- Links a damper's piston rod to the crank pin of a prosthetic knee.
- Datum: pin axis, with the rod running down from it.
- Pin: 8 mm, in a pressed bush 10 mm outside and 12 mm long.
- The fork round the pin is 12.3 mm wide.
- Rod: M8 × 1.25 stud, 10 mm long, its shoulder 38 mm below the pin.
- The knee shaft, 13 mm in diameter, crosses the fork. With the leg straight its centre lies 13.1 mm to the side of the rod's line and 15 mm below the pin. The two must never touch.
- The socket's receiver, a steel ring 39 mm in diameter, sits on top of the knee head. With the knee bent to its stop at 130° and the receiver tilted fully back, by 7°, its lower edge comes to 4.1 mm from the rod's line, 13 mm below the pin. It comes from behind; the knee shaft passes in front. The eye must not touch it either.
- Load: 10.1 kN push at the relief valve's setting, about 1.4 kN pull.
- Swings with every step. 3,000 a year, as light as the load allows.

The knee shaft and the receiver set the shape. The shaft's surface is 6.6 mm from the rod's line, so an eye 12 mm wide all the way down would pass it by only 0.6 mm, and at full bend it would run 1.9 mm into the receiver. I narrow the neck to 6 mm over the first 20 mm below the pin, which leaves 3.6 mm to the shaft and 1.1 mm to the receiver.

The neck is still 12 mm thick along the pin: 10.1 kN over 6 × 12 mm is 140 MPa, well within aluminium 7075-T6. The outline is milled from bar, with the bush's bore reamed.

- The head has a 7 mm radius round the 10 mm bore. Its 2 mm walls only see the pull, 1.4 kN over 48 mm², about 30 MPa.
- The thickness of 12 mm runs in the fork with 0.15 mm on each side and takes the whole bush.
- Below the neck it widens to 12 mm again, for 12 mm of M8 thread. Large fillets blend the two.

The part in CadQuery (millimetres):

```python
"""Rod eye."""

import math
import cadquery as cq

LEAD = 0.5  # lead-in chamfers
EYE_R, EYE_W, EYE_L, EYE_NECK, EYE_NECK_L, BUSH_D = 7, 12, 38, 6, 20, 10
ROD_THREAD = 8
ROD_THREAD_L = 10


def tan(angle):
    return math.tan(math.radians(angle))


def eye_blank():
    """Its neck passes the knee shaft when the knee is straight, and the receiver when it is bent."""
    neck_top = -math.sqrt(EYE_R**2 - (EYE_NECK / 2) ** 2)
    return (
        cq.Workplane("YZ")
        .moveTo(EYE_NECK / 2, neck_top)
        .threePointArc((0, EYE_R), (-EYE_NECK / 2, neck_top))
        .lineTo(-EYE_NECK / 2, -EYE_NECK_L)
        .lineTo(-EYE_W / 2, -EYE_NECK_L - 5)
        .lineTo(-EYE_W / 2, -EYE_L)
        .lineTo(EYE_W / 2, -EYE_L)
        .lineTo(EYE_W / 2, -EYE_NECK_L - 5)
        .lineTo(EYE_NECK / 2, -EYE_NECK_L)
        .close()
        .extrude(EYE_W / 2, both=True)
        .edges("|X")
        .edges(cq.selectors.BoxSelector((-EYE_W, -EYE_W, -EYE_NECK_L - 1), (EYE_W, EYE_W, -1)))
        .fillet(6)
    )


def rod_hole():
    """The room that the drill and the tap leave, from the foot up."""
    drill_r = 6.8 / 2
    thread_end = -EYE_L + ROD_THREAD_L + 2
    drill_end = -EYE_L + ROD_THREAD_L + 4
    return (
        cq.Workplane("XZ")
        .polyline(
            [
                (0, -EYE_L),
                (ROD_THREAD / 2, -EYE_L),
                (ROD_THREAD / 2, thread_end),
                (drill_r, thread_end),
                (drill_r, drill_end),
                (0, drill_end + drill_r / tan(70)),
            ]
        )
        .close()
        .revolve(360, (0, 0), (0, 1))
    )


eye = (
    eye_blank()
    .faces(">X")
    .workplane(origin=(0, 0, 0))
    .cskHole(BUSH_D, BUSH_D + 2 * LEAD, 90)
    .cut(rod_hole())
)

result = eye
```
